- Fitted from below, it keeps a swivelling pump head on a pool robot's cover and turns with the head.
- Datum: swivel axis, z 0 at the lower end of the head's spigot.
- Spigot: 109.8 mm bore, with four inward lugs from z 0 to 2.5, inner radius 51.6 mm, each 19 degrees wide, centred at 67.5, 112.5, 247.5 and 292.5 degrees.
- Cover: a collar's lower face at z 0.5, reaching out to 61.6 mm radius.
- Head: a boss for a 2.9 mm tapping screw ends at z 0, x 38, y 0. The pump's inlet floor is at z 12.5, with a 26 mm eye on the axis.
- Water must reach the eye from below. A filter lies 18.5 mm under z 0.
- Lift: 120 N, straight up at the head's handle, x -60, y 0.
- Fitted by hand; the maker has no unscrewing moulds.
- 50,000 a year, in pool water.

A threaded plate would need an unscrewing mould, so this one is a quarter-turn bayonet. Acetal suits the rim, which can rub under the cover's collar.

Two lugs, each 50 degrees wide, enter between the head's pairs of lugs and turn above them with 0.2 mm of play. Together they overlap over about 115 mm², but the handle pulls 60 mm off the axis. There the collar holds the rim down, while the far side of the disc bears up against the spigot's end, 55 mm out. The two overlaps nearest the handle, 17 mm out, so take 120 × (60 + 55) / (17 + 55) = 190 N. On half the area that is about 3.3 MPa, still little for acetal. One screw through the plate stops it turning back.

The disc is 2.5 mm thick and 65 mm in radius, to reach under the whole collar. The spigot sets its height, which leaves the collar 0.5 mm free.

A central throat 40.6 mm wide rises to 0.2 mm below the pump's floor and leads water to the eye. Two wings below give fingers a hold. Two slides in the mould form the undersides of the lugs.

CAD program (CadQuery, mm):

```python
"""Screw plate. Z runs up the swivel axis; the lower end of the head's spigot, the brief's z 0, lies at z 127.5 here."""

import cadquery as cq

WALL = 2.5
DRAFT = 1.0  # degrees
CLEAR = 3.3
CASING_Z = 140
RING_R = 65
PLATE_Z = 127.5
PLATE_LOCK_X = 38
THROAT_R = 20.3
BAYONET_PLAY = 0.2


def bayonet_lug(r0, r1, z0, z1, span):
    section = [(r0, z0), (r1, z0), (r1, z1), (r0, z1)]
    lug = cq.Workplane("XZ").polyline(section).close().revolve(span, (0, 0, 0), (0, 1, 0))
    return lug.rotate((0, 0, 0), (0, 0, 1), 90 - span / 2)


under = PLATE_Z - WALL
collar = [(51.2, PLATE_Z), (51.1, 133), (49, 133), (48.9, PLATE_Z)]
throat = [(THROAT_R + 2.3, PLATE_Z), (THROAT_R + 2.1, CASING_Z - 0.2), (THROAT_R + 0.2, CASING_Z - 0.2), (THROAT_R, under)]
plate = (
    cq.Workplane("XZ")
    .polyline([(RING_R, under), (RING_R, PLATE_Z), *collar, *throat])
    .close()
    .revolve(360, (0, 0, 0), (0, 1, 0))
)

lug = bayonet_lug(50.5, 54.2, PLATE_Z + WALL + BAYONET_PLAY, 132.8, 50)
plate = plate.union(lug).union(lug.rotate((0, 0, 0), (0, 0, 1), 180))

# Two wings to turn it by
wings = (
    cq.Workplane("XY", origin=(0, 0, PLATE_Z - 1))
    .pushPoints([(0, 36), (0, -36)])
    .rect(2, 20)
    .extrude(-8, taper=DRAFT)
)
plate = plate.union(wings)

lock_hole = cq.Workplane("XY", origin=(PLATE_LOCK_X, 0, PLATE_Z)).circle(CLEAR / 2).extrude(WALL + 1, both=True)
plate = plate.cut(lock_hole)

result = plate
```
